We need the sleeve that clamps a cable's braided screen and carries it into the plug's housing, both mechanically and electrically. Two go on each cable, so 200,000 a year.

Under it lies a rigid ring, 8 mm across and 7 mm long, with the folded-back braid and copper tape over it: 8.66 mm in all, pressed down to 8.5 mm when clamped. It is slid on from the cable's free end.

The housing closes around it in two halves. Its seat is a hexagon, 9.3 mm across flats and 10.4 mm across its rounded corners, but the top and bottom flats close to 9.1 mm apart. It grips from 0 to 2 mm and 4.5 to 5.9 mm ahead of the cable's stop. The sleeve must not turn in it, and must touch the nickel-plated housing firmly for good. The cable may be pulled with 89 N. Dry, indoor air.

The sleeve has to slide on loose and end up tight, so it starts as round tube and is crimped. Tube of 10 × 0.5 mm has a 9.0 mm bore, which clears the taped braid by 0.34 mm.

Crimping gives a hexagon 9.2 mm across flats on an 8.5 mm bore. The flats stop the cable from twisting. They are also 0.1 mm more than the gap between the seat's top and bottom, so closing the housing pinches the sleeve by 0.05 mm a side and keeps the contact pressed. The other flats have 0.05 mm of clearance.

The corners are rounded to 2.2 mm. That makes the hexagon's section 15.0 mm², practically the tube's own 14.9, so the metal is only reshaped. Length is 6 mm, which reaches across both gripping places of the seat.

Brass is ductile enough to crimp without cracking, and nickel plating matches the housing's face.

CAD program (FreeCAD, mm):

```python
"""Ferrule."""

import math

import FreeCAD as App
import Part
from FreeCAD import Vector

ring_d = 8
braid_t, tape_t, crimp = 0.2, 0.13, 0.08  # two crossing wires, two turns of foil, and what the crimp takes off them
ferrule_l, ferrule_af, ferrule_r = 6, 9.2, 2.2
braid_d = ring_d + 2 * (braid_t - crimp)
tape_d = braid_d + 2 * tape_t

# As crimped
corner_r = ferrule_af / 2 / math.cos(math.pi / 6)
corners = [
    Vector(0, corner_r * math.cos(i * math.pi / 3), corner_r * math.sin(i * math.pi / 3))
    for i in range(6)
]
ferrule = Part.Face(Part.makePolygon(corners + corners[:1])).extrude(Vector(ferrule_l, 0, 0))
ferrule = ferrule.makeFillet(ferrule_r, [e for e in ferrule.Edges if e.BoundBox.XLength > ferrule_l / 2])
ferrule = ferrule.cut(Part.makeCylinder(tape_d / 2, ferrule_l + 2, Vector(-1, 0, 0), Vector(1, 0, 0)))

result = ferrule
Part.show(result)
```
